With this lever a mask aligner's operator lifts the wafer against the mask. Datum: the pivot's axis, with the lever at contact; +y points out of the housing.

- Pivot: a fixed bush, 7.96 mm in diameter, with 6.2 between its flange and the bracket.
- A 4 mm crank pin, 20 from the pivot towards -y and level with it, drives the lift.
- From contact the lever turns 78.5°, outer end downwards. A fixed 4 mm pin, 12 above the pivot, must stop it at both ends.
- It carries an M4 ball plunger on radius 20, on the -y side, 20° above horizontal.
- A block stands at y -26, and a slide's top 10 below the pivot, ending at y 4.
- The housing's wall, y 12 to 22, has a window 19 wide, from 48 below the pivot to 32 above it. The lever shifts ±5 in it both ways.
- Push: 7 N, at worst 30 N against a stop.
- Wiped with isopropanol; 40 a year.

The finger, the crank, the stop and the click all act on one flat piece. It is milled from 303 stainless, which can be handled and wiped without a coating. Pivot, crank seat and stop slot are cut in one set-up, because contact must fall at the crank's dead centre.

It is 6 mm thick, which leaves 0.1 mm of play on each side along the bush and at least 1.4 mm in the window after the 5 mm shift. A curved slot, 4.1 mm wide, runs round the stop pin for 78.5°, and its two ends are the stops.

The handle rises 40° at contact and so ends 38.5° below level, which spreads the swing evenly about the horizontal. At 70 mm long it still reaches 70 x cos 40° = 54 mm out, about 27 mm past the wall at worst.

It narrows to about 7.6 mm near the hub. There a 30 N push gives 30 x 48 / (6 x 7.6² / 6) = 25 MPa, which is low for this steel.

The part in build123d (millimetres):

```python
"""Contact lever. About its pivot, as it stands at contact, with x out of the housing (the brief's +y) and y up; the ends of the curved slot are its stops."""

from math import acos, cos, degrees, radians, sin
from build123d import *

CUT = Mode.SUBTRACT
DOWEL_SEAT = {3: 2.98, 4: 3.98, 6: 5.98, 8: 7.98}


def polar(radius, angle):
    return radius * cos(radians(angle)), radius * sin(radians(angle))


SEPARATION, LOADING, EJECTION = 0.05, 2, 4  # the contact lever clicks in with the chuck so far below contact
WEDGE_SLOPE = 0.25
CRANK = 20
LEVER_L = 70
LEVER_T = 6
LEVER_RISE = 40
LEVER_BORE = 8
LEVER_STOP_R = 12
CLICK_ANGLE = 160
LEVER_CLICKS = {drop: degrees(acos(1 - drop / WEDGE_SLOPE / CRANK)) for drop in (0, SEPARATION, LOADING, EJECTION)}


def outline(corners):
    """A face through corners (u, v) or (u, v, radius)."""
    with BuildSketch() as sketch:
        Polygon(*[corner[:2] for corner in corners], align=None)
        for u, v, radius in (corner for corner in corners if len(corner) == 3):
            fillet(sketch.vertices().sort_by_distance((u, v, 0))[0], radius)
    return sketch.sketch


def prism(corners, span, plane=Plane.XY, mode=Mode.ADD):
    extrude(plane.offset(span[0]) * outline(corners), span[1] - span[0], dir=plane.z_dir, mode=mode)


def disc(d, z, centre=(0, 0), mode=Mode.ADD):
    with Locations((*centre, (z[0] + z[1]) / 2)):
        Cylinder(d / 2, z[1] - z[0], mode=mode)


handle = [(*tuple((Rot(0, 0, LEVER_RISE) * Pos(u, v)).position)[:2], r) for u, v, r in ((11, -3.5, 8), (LEVER_L, -6, 5.5), (LEVER_L, 6, 5.5), (19, 3.5, 5.5))]
rim, crown = -CRANK - 4.5, LEVER_STOP_R + 6.5
with BuildPart() as lever:
    prism([(rim, -7, 4), (4, -7, 7), *handle, (0, crown, 8), (-14, crown, 8), (rim, 9, 6)], (0, LEVER_T))
    disc(LEVER_BORE, (0, LEVER_T), mode=CUT)
    disc(DOWEL_SEAT[4], (0, LEVER_T), (-CRANK, 0), CUT)
    disc(4, (0, LEVER_T), polar(CRANK, CLICK_ANGLE), CUT)
    with BuildSketch():
        with BuildLine(mode=Mode.PRIVATE) as sweep:
            CenterArc((0, 0), LEVER_STOP_R, 90, LEVER_CLICKS[EJECTION])
        SlotArc(sweep.edge(), 4.1)
    extrude(amount=LEVER_T, mode=CUT)

result = lever.part
```
